We need 500 linings a year for the lower mouth of a steel cable sleeve in a robot's base. Six cables and an air tube leave the mouth downward and turn off sideways into a loose loop. The loop works to and fro as the robot swings 170° each way, so the cables press on the mouth's edge.

Measured upward from the sleeve's lower face: a recess of 46.4 mm diameter, 2.7 mm deep; then a bore of 35 mm up to a shoulder at 18.5 mm, where it narrows to 34 mm. A steel ring, 2 mm thick with a bore of 41.6 mm, is screwed over the lower face afterwards, with four M5 cap screws on a 60 mm circle whose heads stand 5 mm below it. Plugs pass through during assembly and need 30.3 mm clear. If the lining dropped out, the cables would chafe on steel unseen, so its hold must not depend on a tight fit. No grease.

The hold decides the shape. A collar of 46 mm, 2.5 mm thick, lies in the recess, and the steel ring's 41.6 mm bore shuts it in with 2.2 mm of overlap all round. The bush can therefore be loose: 34.8 mm in the 35 mm bore, with 0.2 mm of play along the axis. It stays even if the plastic creeps or shrinks.

Below the collar a nose of 41 mm passes through the ring and stands 3 mm beyond it, so cables that turn off sideways meet plastic before the ring's edge. The screw heads reach 2 mm lower than the nose, but they begin 25.75 mm from the axis. A cable that leaves the bore's wall, 16 mm from the axis, in a bend of 40 mm radius has dropped 26 mm by then, and passes well below them. Inside, the nose opens in two tapers from 32 mm to 38 mm, at 14° and then 45° to the axis. Their three corners lie just where the cables rub, and turn by 14°, 31° and 45°. Left sharp, they would scrape the jackets at every swing, so each is rounded to a radius of 1 mm. The last round runs out into the end face at 38.8 mm, which leaves 0.6 mm of flat around it. The bore of 32 mm clears the plugs' 30.3 mm, and the upper end flares to 33.4 mm.

Acetal slides dry against cable jackets. The bush is turned from bar.

The model, in FreeCAD:

```python
"""Lower sleeve bush."""

import math

import FreeCAD as App
import Part
from FreeCAD import Vector

LEAD = 0.5  # lead-in chamfer of seats and spigots


def half_section(*steps):
    """Corners of half the section of a round piece about Z, from (diameter, z) pairs."""
    return [Vector(d / 2, 0, z) for d, z in steps]


def rounded_face(points, corners, radius):
    """Face of a closed outline, with some of its corners rounded."""
    bends = []  # each corner as one point, or as the start, middle and end of its arc
    for i, p in enumerate(points):
        if p not in corners:
            bends.append([p])
            continue
        u = (points[i - 1] - p).normalize()
        v = (points[(i + 1) % len(points)] - p).normalize()
        half = u.getAngle(v) / 2
        reach = radius / math.tan(half)
        middle = p + (u + v).normalize() * (radius / math.sin(half) - radius)
        bends.append([p + u * reach, middle, p + v * reach])
    edges = []
    for i, bend in enumerate(bends):
        edges.append(Part.LineSegment(bends[i - 1][-1], bend[0]).toShape())
        if len(bend) == 3:
            edges.append(Part.Arc(*bend).toShape())
    return Part.Face(Part.Wire(edges))


BUSH_D, BUSH_BORE, BUSH_LENGTH = 35, 32, 18  # acetal, in both mouths of the sleeve, where the harness bears
BUSH_GRIP, BUSH_FLARE = 0.08, (1.4, 2.5)  # the grip is for the bush in the sleeve's upper mouth, which is pressed in, and doesn't alter this one; flare of the upper end: over the bore, long
BUSH_COLLAR, BUSH_NOSE, BUSH_PLAY = (46, 2.5), (41, 5), 0.2  # the lower one lies loose, shut in by its collar, and its flared nose stands out past the steel ring
BUSH_ROUND = 1  # radius of the three corners inside the nose, where the cables rub


def ring_section(outside, bore):
    return half_section(*outside, *bore[::-1])


BUSH_OUTSIDE = [(BUSH_D - 0.6, 0), (BUSH_D + BUSH_GRIP, LEAD), (BUSH_D + BUSH_GRIP, BUSH_LENGTH - LEAD), (BUSH_D - 0.6, BUSH_LENGTH)]
BUSH_INSIDE = [(BUSH_BORE + BUSH_FLARE[0], 0), (BUSH_BORE, BUSH_FLARE[1]), (BUSH_BORE, BUSH_LENGTH - BUSH_FLARE[1]), (BUSH_BORE + BUSH_FLARE[0], BUSH_LENGTH)]
LOWER_BUSH_OUTSIDE = [(BUSH_NOSE[0] - 2 * LEAD, -BUSH_NOSE[1]), (BUSH_NOSE[0], LEAD - BUSH_NOSE[1]), (BUSH_NOSE[0], 0), (BUSH_COLLAR[0], 0), BUSH_COLLAR, (BUSH_D - BUSH_PLAY, BUSH_COLLAR[1]),
                      (BUSH_D - BUSH_PLAY, BUSH_LENGTH - LEAD), BUSH_OUTSIDE[-1]]
LOWER_BUSH_INSIDE = [(BUSH_BORE + 6, -BUSH_NOSE[1]), (BUSH_BORE + 2, 2 - BUSH_NOSE[1]), (BUSH_BORE, 1), *BUSH_INSIDE[2:]]

section = ring_section(LOWER_BUSH_OUTSIDE, LOWER_BUSH_INSIDE)
nose_corners = [v for v in section if v.x < BUSH_NOSE[0] / 2 - 1 and v.z < BUSH_COLLAR[1] - 1]  # both ends of the tapers, and where they meet

bush = rounded_face(section, nose_corners, BUSH_ROUND).revolve(Vector(0, 0, 0), Vector(0, 0, 1), 360)

result = bush
Part.show(result)
```
